This part hangs a humanoid's leg from its hip yaw servo and carries the leg's roll axis. Datum: the point where the vertical yaw axis crosses the fore-aft roll axis.

- The yaw horn faces down, 35 mm above the datum. A plastic thrust ring of 40 mm diameter surrounds it and needs a flat face to bear on.
- The roll servo's horn faces back, 68 mm behind the datum.
- An idler wheel faces forward, 29.3 mm ahead of it. The wheel can slide back 0.3 mm on its bearing, to let the yoke on.

Horns and wheel are 22 mm across, each with eight M2 threads on a 17 mm circle. The horns' centre screws must stay reachable.

With the leg straight, the hip block swings up to 31 mm above the datum. With the leg also swung back 50°, its hinge plates would reach 36 mm at full roll; the controller bars the poses in which they would strike the yoke. The roll servo stalls at 6.6 N m; standing on one leg takes 1.9 N m. The robot weighs 4.3 kg and falls often. Make 20 a year.

Three faces in a U need two folds, so this is 3 mm 5052-H32, laser-cut and bent, 97.3 mm inside.

The roll torque enters at the rear cheek and leaves at the yaw horn, so it twists the web between them. I make the web 40 mm wide there: 6600 / (40 × 3² / 3) = 55 MPa at stall, half the shear yield of about 110. At 25 mm wide the web would wind up 1.6 times as far, and it would back less of the thrust ring. The front cheek only holds the idler, so ahead of the yaw axis the web tapers to 25 mm.

The web's inner face is 32 mm above the datum, 1 mm over the hip block's swing with the leg straight. Its eight screws are therefore countersunk from below. With the leg swung back 50° and at full roll, the hinge plates would reach 4 mm past that face, and only the controller keeps them off it.

Both cheeks have eight 2.2 mm holes round a 9 mm window for the centre screw. The web's window is 7 mm. The front cheek also has a 3.2 mm hole.

CAD program (build123d, mm):

```python
"""Hip yoke. Origin on the roll axis, 19.35 mm behind the brief's datum; y down, z backward."""

from math import acos, atan2, cos, degrees, hypot, radians, sin
from build123d import *

PLATE = 3
M2_CLEAR = 2.2
M3_CLEAR = 3.2
M2_SINK = 4.5  # ISO 10642 head
FORK_PLAY = 0.3  # the yoke is that much wider than the hip block with its idler wheel pushed back; the wheel then floats out to its cheek
BIG_HORN_FACE = 26
BIG_RING = 17
BIG_WINDOW = 9
SMALL_WINDOW = 7
BEARING_FLANGE = 0.6
HUB_FLANGE = 2
HUB_SHOULDER = 0.4
BEARING_AT = HUB_FLANGE + HUB_SHOULDER
ROLL_SERVO_BACK = 42
CROSS_FRONT = 22
WHEEL_THICK = 4
YOKE_FRONT = CROSS_FRONT + BEARING_AT + BEARING_FLANGE + FORK_PLAY + WHEEL_THICK
YOKE_BACK = ROLL_SERVO_BACK + BIG_HORN_FACE
YOKE_MIDDLE = (YOKE_BACK - YOKE_FRONT) / 2
YOKE_WIDTH, HIP_YOKE_REACH, YOKE_SPARE_AT = 25, 35, 22
HIP_WEB_WIDTH, HIP_WEB_FLARE = 40, (-25, -14)  # the roll torque twists this web, and it backs the thrust ring
HIGH = (Align.CENTER, Align.CENTER, Align.MAX)


def outline(*corners):
    """A polygon; a third number on a corner rounds it."""
    with BuildSketch() as sketch:
        points = [corner[:2] for corner in corners]
        turning = sum(a[0] * b[1] - a[1] * b[0] for a, b in zip(points, points[1:] + points[:1]))
        Polygon(*(points if turning > 0 else points[::-1]), align=None)
        for x, y, radius in (corner for corner in corners if len(corner) == 3):
            fillet(sketch.vertices().sort_by_distance((x, y, 0))[0], radius)
    return sketch.sketch


def belt(*wheels):
    """The outline of a belt laid anticlockwise round circles (x, y, r); a negative r presses in from outside."""
    normals = []
    for (x0, y0, r0), (x1, y1, r1) in zip(wheels, wheels[1:] + wheels[:1]):
        normals.append(degrees(atan2(y1 - y0, x1 - x0) - acos((r0 - r1) / hypot(x1 - x0, y1 - y0))))
    rim = lambda wheel, angle: (wheel[0] + wheel[2] * cos(radians(angle)), wheel[1] + wheel[2] * sin(radians(angle)))
    with BuildSketch() as sketch:
        with BuildLine():
            for k, wheel in enumerate(wheels):
                come, leave = normals[k - 1], normals[k]
                sweep = (leave - come) % 360 - 360 * (wheel[2] < 0)
                if wheel[2]:
                    ThreePointArc(rim(wheel, come), rim(wheel, come + sweep / 2), rim(wheel, leave))
                Line(rim(wheel, leave), rim(wheels[(k + 1) % len(wheels)], leave))
        make_face()
    return sketch.sketch


def oblong(x0, x1, y0, y1, radius=0):
    corners = [(x0, y0), (x1, y0), (x1, y1), (x0, y1)]
    return outline(*[(*corner, radius) if radius else corner for corner in corners])


def fork(cheek, inside, reach, sheet):
    """A U of sheet: two cheeks of that outline, inside apart along z, and the web's outer face at y = -reach."""
    far = 200
    with BuildPart() as part:
        extrude(Plane.YZ * oblong(-reach, far, -inside / 2 - sheet, inside / 2 + sheet, 2 * sheet), amount=far, both=True)
        extrude(Plane.YZ * oblong(sheet - reach, 2 * far, -inside / 2, inside / 2, sheet), amount=far, both=True, mode=Mode.SUBTRACT)
        extrude(cheek, amount=inside, both=True, mode=Mode.INTERSECT)
    return part.part


def ring(diameter, count=8, turn=0):
    return [(diameter / 2 * cos(a), diameter / 2 * sin(a)) for a in (radians(turn + k * 360 / count) for k in range(count))]


def holes(diameter, points, on=Plane.XY, depth=None):
    """Holes square to a plane: right through, or to a depth behind it."""
    with Locations(on), Locations(*points):
        Hole(diameter / 2) if depth is None else Cylinder(diameter / 2, depth, align=HIGH, mode=Mode.SUBTRACT)


def sunk_holes(points, on, depth):
    with Locations(on), Locations(*points):
        CounterSinkHole(M2_CLEAR / 2, M2_SINK / 2, depth, counter_sink_angle=90)


def horn_holes(diameter, at=(0, 0), turn=0):
    """Eight screws round a window that leaves the horn's centre screw free."""
    holes(M2_CLEAR, ring(diameter, 8, turn), Pos(*at))
    holes(BIG_WINDOW if diameter == BIG_RING else SMALL_WINDOW, [at])


def frame(origin, z, y):
    return Plane(origin, x_dir=Vector(y).cross(Vector(z)), z_dir=z).location


def roll_yoke(reach):
    """Spans a roll axis. Origin on the axis midway between the cheeks, z backward."""
    with BuildPart() as part:
        add(fork(belt((0, 0, YOKE_WIDTH / 2), (-YOKE_WIDTH / 2, -reach, 0), (YOKE_WIDTH / 2, -reach, 0)), YOKE_FRONT + YOKE_BACK, reach, PLATE))
    return part.part


def web_inside(reach, sheet, x=0, z=0):
    """The inner face of a fork's web; its own y runs toward the fork's -z."""
    return frame((x, sheet - reach, z), (0, 1, 0), (0, 0, -1))


HIP_YOKE_WEB = web_inside(HIP_YOKE_REACH, PLATE, z=-YOKE_MIDDLE)

half, wide, straight, (start, full) = YOKE_WIDTH / 2, HIP_WEB_WIDTH / 2, 2 * PLATE + 1 - HIP_YOKE_REACH, HIP_WEB_FLARE
with BuildPart() as part:
    cheek = belt((-wide, -HIP_YOKE_REACH, 0), (wide, -HIP_YOKE_REACH, 0), (wide, straight, 0), (0, 0, half), (-wide, straight, 0))
    add(fork(cheek, YOKE_FRONT + YOKE_BACK, HIP_YOKE_REACH, PLATE))
    side = [(half, -start), (wide, -full), (wide, -YOKE_BACK - PLATE)]
    extrude(HIP_YOKE_WEB * outline(*side, *[(-x, y) for x, y in side[::-1]]), amount=2 * HIP_YOKE_REACH, both=True, mode=Mode.INTERSECT)
    add(roll_yoke(HIP_YOKE_REACH))
    horn_holes(BIG_RING)
    holes(M3_CLEAR, [(0, -YOKE_SPARE_AT)], Plane.XY, YOKE_BACK)
    sunk_holes(ring(BIG_RING), HIP_YOKE_WEB, PLATE)
    holes(SMALL_WINDOW, [(0, 0)], HIP_YOKE_WEB, PLATE)

result = part.part
```
